- Guards one side of an airboat's propeller against reeds; its twin guards the other. 20 a year.
- Datum: the boat's centre line, at the underside of the lower frame member; x runs aft, y outward, z up.
- The propeller is 330 mm across, with its axis at z = 256. The hub's middle lies 6.5 mm ahead of x = 0.
- It fastens under two level flanges, whose undersides are at z = 0 and z = 513.5. Each has M3 holes at x = ±24, y = 12. The upper flange's web hangs down beside the centre line, out to y = 2.5.
- The twin takes the other side of the centre line.
- A hatch cover lies below, with its top at z = -5.
- Reeds push from the side with 10 N; the guard must stay off the blades.
- Full sun, rain and knocks.

A wide, springy band can take a knock and come back. It is 72 mm wide and spans the blades fore and aft with room to spare. ASA keeps its colour and toughness in sun, and bends warm, so 20 a year need only a simple form.

The band follows a radius of 256 mm inside, which leaves about 90 mm to the blade tips. That distance is the real protection, because the band is only 2.5 mm thick and has no stays. I estimate that about 32 N would bring it to the blades, against the 10 N asked; this has to be tested.

Flat tabs, from 3 to 20 mm off the centre line, lie under both flanges with two 3.4 mm holes each. A slight 5° kink leads from tab to curve, so the tabs stay flat under their bolts. The lower tab clears the hatch cover by 2.5 mm.

A shallow line is engraved across the outside.

The part in CadQuery (millimetres):

```python
"""Hoop half. Its origin lies at half height, 255.5 mm above the brief's datum."""

import math
import cadquery as cq

M3_HOLE = 3.4
FRAME_LOW = 104
FRAME_HIGH = 619
FRAME_H = FRAME_HIGH - FRAME_LOW
ANGLE_T = 1.5
FLANGE_HOLE_Y = 12
HOOP_X, HOOP_W, HOOP_T, HOOP_BOLT_PITCH = -238, 72, 2.5, 48
HOOP_H = FRAME_H - ANGLE_T - HOOP_T  # inside
SEAM_ANGLE, SEAM_W, SEAM_DEEP = 5.5, 0.6, 0.3  # a seam crosses the band below its middle; it is engraved in one strip
HOOP_TAB_IN, HOOP_TAB_OUT, HOOP_KINK, HOOP_KINK_R, HOOP_STRAIGHT = 3, 20, 5, 20, 3  # each half leaves its flat tabs by a slight kink
HOOP_BOLTS_X = (HOOP_X - HOOP_BOLT_PITCH / 2, HOOP_X + HOOP_BOLT_PITCH / 2)


def hoop_radius():
    kink = math.radians(HOOP_KINK)
    return (HOOP_H / 2 - HOOP_KINK_R * (1 - math.cos(kink)) - HOOP_STRAIGHT * math.sin(kink)) / math.cos(kink)


def hoop_centre():
    kink = math.radians(HOOP_KINK)
    return HOOP_TAB_OUT + (HOOP_KINK_R - hoop_radius()) * math.sin(kink) + HOOP_STRAIGHT * math.cos(kink)


def hoop_body(out):
    """The full D shape within the band's inside face, grown by out."""
    kink = math.radians(HOOP_KINK)
    top = HOOP_H / 2 + out
    kink_y = HOOP_TAB_OUT + (HOOP_KINK_R + out) * math.sin(kink)
    kink_z = HOOP_H / 2 - HOOP_KINK_R + (HOOP_KINK_R + out) * math.cos(kink)
    arc_y = kink_y + HOOP_STRAIGHT * math.cos(kink)
    arc_z = kink_z - HOOP_STRAIGHT * math.sin(kink)
    return (
        cq.Workplane("YZ", origin=(-HOOP_W / 2, 0, 0))
        .moveTo(HOOP_TAB_IN, top)
        .lineTo(HOOP_TAB_OUT, top)
        .tangentArcPoint((kink_y, kink_z), relative=False)
        .lineTo(arc_y, arc_z)
        .threePointArc((hoop_centre() + hoop_radius() + out, 0), (arc_y, -arc_z))
        .lineTo(kink_y, -kink_z)
        .tangentArcPoint((HOOP_TAB_OUT, -top), relative=False)
        .lineTo(HOOP_TAB_IN, -top)
        .close()
        .extrude(HOOP_W)
    )


bolt_holes = (
    cq.Workplane("XY", origin=(0, 0, -HOOP_H))
    .pushPoints([(x - HOOP_X, FLANGE_HOLE_Y) for x in HOOP_BOLTS_X])
    .circle(M3_HOLE / 2)
    .extrude(2 * HOOP_H)
)

seam = (
    cq.Workplane("XY")
    .box(HOOP_W, 2 * SEAM_DEEP, SEAM_W)
    .translate((0, hoop_radius() + HOOP_T, 0))
    .rotate((0, 0, 0), (1, 0, 0), -SEAM_ANGLE)
    .translate((0, hoop_centre(), 0))
)

hoop = hoop_body(HOOP_T).cut(hoop_body(0)).cut(bolt_holes).cut(seam)

result = hoop
```
